- A coloured panel that decorates the right side cover of a leg trainer.
- Datum: the crank axle's centre on the cover's flat outer face; up and rearward are positive.
- The cover is formed ABS. Its rear rim runs straight from 83 mm rearward, 212 mm up, to 235 mm rearward, 183 mm down. Its side wall rises 44.5 mm from the rim to the flat outer face and leans in by 3°; the edge between them is rounded to 9 mm.
- The crank's inner face sweeps 4 mm off the cover, out to a radius of 129 mm.
- A round air grille, 60 mm across, lies 12 mm rearward and 163 mm down. It must stay open.
- A cover screw sits 30 mm rearward, 178 mm up.
- Wiped with disinfectant. 200 a year.

With 4 mm under a moving crank, the panel has to be thin. ABS sheet of 1.5 mm on 0.1 mm of adhesive leaves 2.4 mm. The sheet is coloured through, so it needs no paint that wiping could wear, and it matches the cover's material. Laser cutting needs no tool at 200 a year.

The outline is a curved band. It starts narrow near the cover's top, passes behind the axle and widens there, with its upper rear edge nearly parallel to the cover's rim. It ends in a straight cut 128 mm below the axle, 5 mm above the grille. All corners are rounded to 2 mm.

The straight rear edge stops short of the cover's rounding, so that all of it is bonded. The draft takes 44.5 × tan 3° = 2.3 mm and the rounding 8.5 mm, so the flat ends 10.9 mm inside the rim. The edge lies 12.6 to 14.9 mm inside it, which leaves at least 1.7 mm of flat beyond it. An edge only 6.4 to 8.9 mm inside the rim would leave a strip 2 to 4.5 mm wide up to 1.2 mm off the cover, out of reach of 0.1 mm of adhesive.

The part in build123d (millimetres):

```python
"""Right trim. x runs rearward and y up, from a point 285 below the crank axle; the bonded face lies on z = 0."""

from build123d import *

TRIM_T = 1.5
TRIM_OUTER, TRIM_INNER = ((74, 479), (148, 293), (105, 185), (-72, 44)), ((-77, 50), (78, 290), (58, 476))  # the straight rear edge keeps to the cover's flat
VENT_D = 60
RESISTOR_AT = (12, 122)
PY = (0, 1, 0)
PZ = (0, 0, 1)


def trim_blank():
    with BuildSketch() as blank:
        with BuildLine():
            Polyline(TRIM_INNER[2], *TRIM_OUTER[:2])
            ThreePointArc(*TRIM_OUTER[1:])
            Line(TRIM_OUTER[3], TRIM_INNER[0])
            ThreePointArc(*TRIM_INNER)
        make_face()
        fillet(blank.vertices(), 2)
    return blank.sketch


def right_trim_blank():
    """It ends 5 above the air grille, whose centre is RESISTOR_AT"""
    with BuildSketch() as blank:
        add(trim_blank())
        split(bisect_by=Plane((0, RESISTOR_AT[1] + VENT_D / 2 + 5), z_dir=PY))
        fillet(blank.vertices().group_by(Axis.Y)[0], 2)
    return blank.sketch


with BuildPart() as trim:
    extrude(right_trim_blank(), TRIM_T, dir=PZ)

result = trim.part
```
